- Closes the service opening in a robot's round pedestal, through which a fitter reaches the cables.
- The pedestal wall is a steel cylinder, 970 mm outside diameter and 10 mm thick. It may be drilled and tapped round the opening.
- Measured from the opening's middle, it spans 22° to each side and 250 mm up and down, with its corners cut off.
- The wall is free for 35° to each side and 320 mm up and down.
- No load but knocks from boots and pallet trucks.
- Opened a few times a year by one person with a hand tool.
- Dusty hall; a dust-tight joint isn't needed.
- Yearly need: 300.

A cover that lies on the outside of the wall needs no frame or hinge, so I make it from one sheet: 3 mm S235, laser-cut with its holes and then rolled to the wall's 485 mm radius.

It spans 52° and is 560 mm high. That overlaps the opening by 4°, or 34 mm, at each side and by 30 mm above and below, which is enough for a row of screws. Eight 6.6 mm holes take M6 screws into threads in the 10 mm wall: three along the top, three along the bottom and one halfway up each side. They lie 24° and 265 mm from the middle, clear of the opening.

The sheet weighs about 6 kg, so one person can hold it while starting the screws. The curve stiffens it against knocks.

The part in build123d (millimetres):

```python
"""Pedestal door. The z axis is the pedestal's, with z = 0 at the door's lower edge; the opening's middle lies 26 degrees round from +x and 280 up."""

import math
from collections import namedtuple
from build123d import *

CUT = Mode.SUBTRACT
CENTRE = [(0, 0)]
LEAD_IN = 0.5  # chamfer on the mouths of seats
CLEAR = {3: 3.4, 4: 4.5, 5: 5.5, 6: 6.6, 8: 9, 10: 11, 12: 13.5, 16: 17.5, 20: 22, 24: 25}  # ISO 273
Holes = namedtuple("Holes", "kind plane spots d depth pitch lead through")


def facing(way, x=0, y=0, z=0):
    """The plane through a point that looks along a named axis."""
    normal = Vector(*((way[1] == a) * int(way[0] + "1") for a in "XYZ"))
    return Plane((x, y, z), (0, 1, 0) if way[1] == "X" else (1, 0, 0), normal)


def radial(radius, angle, z):
    """The plane that looks outward from the z axis."""
    return Plane(Rot(0, 0, angle) * facing("+X", radius, 0, z).location)


def polar(radius, angle):
    return radius * math.cos(math.radians(angle)), radius * math.sin(math.radians(angle))


def grid(xs, ys):
    return [(x, y) for x in xs for y in ys]


def passing(plane, spots, d, depth, lead=0):
    return Holes("drill", plane, spots, d, depth, 0, lead, True)


SHELL_D = 970
DOOR_T = 3
DOOR_SPAN, DOOR_H = 52, 560  # degrees and height
DOOR_SPOTS = [spot for spot in grid([-24, 0, 24], [-265, 0, 265]) if spot != (0, 0)]


def outline(corners):
    """A face through corners (x, y), or (x, y, radius) where it is rounded."""
    area = sum(a[0] * b[1] - a[1] * b[0] for a, b in zip(corners, [*corners[1:], corners[0]]))
    corners = corners if area > 0 else corners[::-1]
    points, ends, arcs = [Vector(c[:2]) for c in corners], [], []
    for k, (point, (_, _, radius, *_)) in enumerate(zip(points, ((*c, 0) for c in corners))):
        back, on = (points[k - 1] - point).normalized(), (points[(k + 1) % len(points)] - point).normalized()
        half = math.radians(back.get_angle(on)) / 2
        ends.append([point + way * (radius / math.tan(half)) for way in (back, on)])
        if radius:
            arcs.append(Edge.make_three_point_arc(ends[-1][0], point + (back + on).normalized() * (radius / math.sin(half) - radius), ends[-1][1]))
    return Face(Wire(arcs + [Edge.make_line(ends[k - 1][1], ends[k][0]) for k in range(len(ends))]))


def sector(r0, r1, a0, a1):
    arcs = [Edge.make_three_point_arc(*(polar(r, a) for a in (a0, (a0 + a1) / 2, a1))) for r in (r0, r1)]
    return Face(Wire([*arcs, *(Edge.make_line(polar(r0, a), polar(r1, a)) for a in (a0, a1))]))


def raised(shape, start, end, plane=Plane.XY, mode=Mode.ADD, taper=0):
    """Extrudes an outline along the plane's normal; a taper narrows it toward the end."""
    face = plane.offset(start) * (shape if isinstance(shape, Face) else outline(shape))
    way = plane.z_dir * math.copysign(1, end - start)
    return extrude(face if face.normal_at().dot(way) > 0 else -face, abs(end - start), taper=taper, mode=mode)


def drill_size(holes):
    size = holes.d - holes.pitch - (holes.kind == "ream") * (0.2 if holes.d <= 13 else 0.5)
    return round(size + 0.001, 1) if size <= 13 else size


def drill_depth(holes):
    """How far the full diameter of the drill goes: past a blind thread or a reamed length."""
    return holes.depth + (0 if holes.through else {"tap": 2 * holes.pitch, "ream": 1}.get(holes.kind, 0))


def machine(*tables):
    """Cuts the seats and holes of these tables."""
    cutters = []
    for h in (h for table in tables for h in (table.values() if isinstance(table, dict) else table)):
        r = h.d / 2
        wall, cone = [(r, h.lead), (r, -h.depth)], 0
        if h.kind == "seat":
            wall = [(r + LEAD_IN, 0), (r, -LEAD_IN), (r, -h.depth)]
        if h.kind == "tap" and not h.through:
            wall += [(drill_size(h) / 2, -h.depth), (drill_size(h) / 2, -drill_depth(h))]
        if h.kind == "notch":
            cone = 0.3 * h.d
        if h.kind == "ream" and not h.through:
            wall, cone = [(r, h.lead), (r, -drill_depth(h)), (drill_size(h) / 2, -drill_depth(h))], 0.3 * drill_size(h)
        cutter = Solid.revolve(Plane.XZ * outline([(0, wall[0][1]), *wall, (0, wall[-1][1] - cone)]), 360, Axis.Z)
        cutters += [h.plane.location * Pos(x, y) * cutter for x, y in h.spots]
    add(cutters, mode=CUT)


with BuildPart() as door:
    raised(sector(SHELL_D / 2, SHELL_D / 2 + DOOR_T, 0, DOOR_SPAN), 0, DOOR_H)
    machine([passing(radial(SHELL_D / 2 + DOOR_T, DOOR_SPAN / 2 + angle, DOOR_H / 2 + z), CENTRE, CLEAR[6], DOOR_T + 1) for angle, z in DOOR_SPOTS])

result = door.part
```
